The control panel of a welding carriage needs a cover that keeps grinding dust and drizzle out of its display windows and still shows the red digits behind them. The panel is 139.2 × 100.2 mm and lies in a box opening of 142 × 103 mm with foam in the gap; from its centre, M3 screws sit at (±66, ±47), 6 mm control shafts at x -50.8, -26.2, -1.6, 23 and 47.6 on y 13.5 and at (-50.8, -35), 12 mm switches at x -3.5 and 15.9 and 14 mm buttons at x 35.3 and 54.7, all on y -26.5. Gloved hands wipe it daily, and 200 are needed each year.

One uncut sheet over the displays seals better than separate windows, so the foil has holes only for screws, shafts and switches. It is clear, dark-tinted PET, 0.3 mm thick and self-adhesive, and the digits show through it.

At 200 a year a cutting die would hardly pay, and a laser cuts outline and holes in one pass.

The foil measures 141.2 × 102.2 mm. It leaves 0.4 mm to the box's walls and overhangs the panel by 1 mm all round, so it also covers most of the foam in the gap.

The shaft holes are 6.2 mm, only 0.1 mm off each shaft, and keep most dust away from the controls. Holes of 12.2 and 14.2 mm fit the switches and buttons, whose nuts and rims cover the cut edges. Hot spatter can still mark the film; it is then peeled off and replaced.

The model, in CadQuery:

```python
"""Panel foil. Stuck onto the panel; it closes the displays' windows and fits closely round the dials' shafts, without touching them."""

import cadquery as cq

CLEARANCE = {3: 3.4, 4: 4.5, 5: 5.5, 6: 6.6, 8: 9, 10: 10.5}  # ISO 273
BOX_L = 145
BOX_W = 106
SHEET = 1.5
FOIL_T = 0.3
FOIL_GAP = 0.4
PILLARS = [(x, y) for x in (-66, 66) for y in (-47, 47)]
DIAL_X, DIAL_Y, DIAL_PITCH, SPEED_DIAL_Y = -1.6, 13.5, 24.6, -35
DIALS = [(DIAL_X + k * DIAL_PITCH, DIAL_Y) for k in (-2, -1, 1, 2)] + [(DIAL_X - 2 * DIAL_PITCH, SPEED_DIAL_Y)]
SWITCH_Y, SWITCH_X, SWITCH_PITCH = -26.5, -3.5, 19.4
SWITCHES = [(SWITCH_X + k * SWITCH_PITCH, SWITCH_Y) for k in range(4)]  # arc, direction, start, stop
TOGGLE_HOLE = 12.2
BUTTON_HOLE = 14.2

result = (
    cq.Workplane("XY")
    .rect(BOX_L - 2 * (SHEET + FOIL_GAP), BOX_W - 2 * (SHEET + FOIL_GAP))
    .extrude(FOIL_T)
    .edges("|Z")
    .fillet(1.5)
    .faces(">Z")
    .workplane(origin=(0, 0, FOIL_T))
    .pushPoints(PILLARS)
    .hole(CLEARANCE[3])
    .pushPoints(DIALS + [(DIAL_X, DIAL_Y)])
    .hole(6.2)
    .pushPoints(SWITCHES[:2])
    .hole(TOGGLE_HOLE)
    .pushPoints(SWITCHES[2:])
    .hole(BUTTON_HOLE)
)
```
